A repair shop must be able to read a motor's ratings and serial number after years beside a welding line.

- Place: a flat aluminium band, 59 mm high, on the motor's side, with cooling grooves above and below.
- The band has four 2 mm holes, 6 deep, on a 68 x 31 rectangle, for grooved pins with 3.7 mm heads.
- The surface reaches 125 °C and is wiped with solvent.
- The plate may add no more than 5 mm to the motor's width, pin heads included.
- Each motor has its own number; 1,200 motors are built a year.

At 125 °C and with solvent about, a stuck-on label would lift, so this is a metal plate held by the four pins. Aluminium 5052 is laser cut and left bare, and the marking is to be engraved.

It measures 74 x 37 mm, a standard plate size. That leaves 3 mm from each hole's centre to the edge, and fits the 59 mm band with 11 mm to spare above and below, so no groove is covered.

The sheet is 0.46 mm thick. It lies on flat metal and carries nothing, and with the pin heads it adds under 2 mm to the width. The holes are 2.3 mm: the pins pass freely, and their 3.7 mm heads still overlap by 0.7 mm. Corners are rounded to 2 mm so that they don't catch a cloth.

CAD program (build123d, mm):

```python
"""Rating plate."""

from build123d import *

PLATE_L, PLATE_H, PLATE_T, PLATE_R = 74, 37, 0.46, 2
PLATE_RIVETS = (68, 31)
PLATE_HOLE = 2.3


def corners(length, width):
    return [(i * length / 2, j * width / 2) for i, j in ((1, 1), (-1, 1), (-1, -1), (1, -1))]


with BuildPart() as plate:
    with BuildSketch():
        RectangleRounded(PLATE_L, PLATE_H, PLATE_R)
        with Locations(*corners(*PLATE_RIVETS)):
            Circle(PLATE_HOLE / 2, mode=Mode.SUBTRACT)
    extrude(amount=PLATE_T)

result = plate.part
```
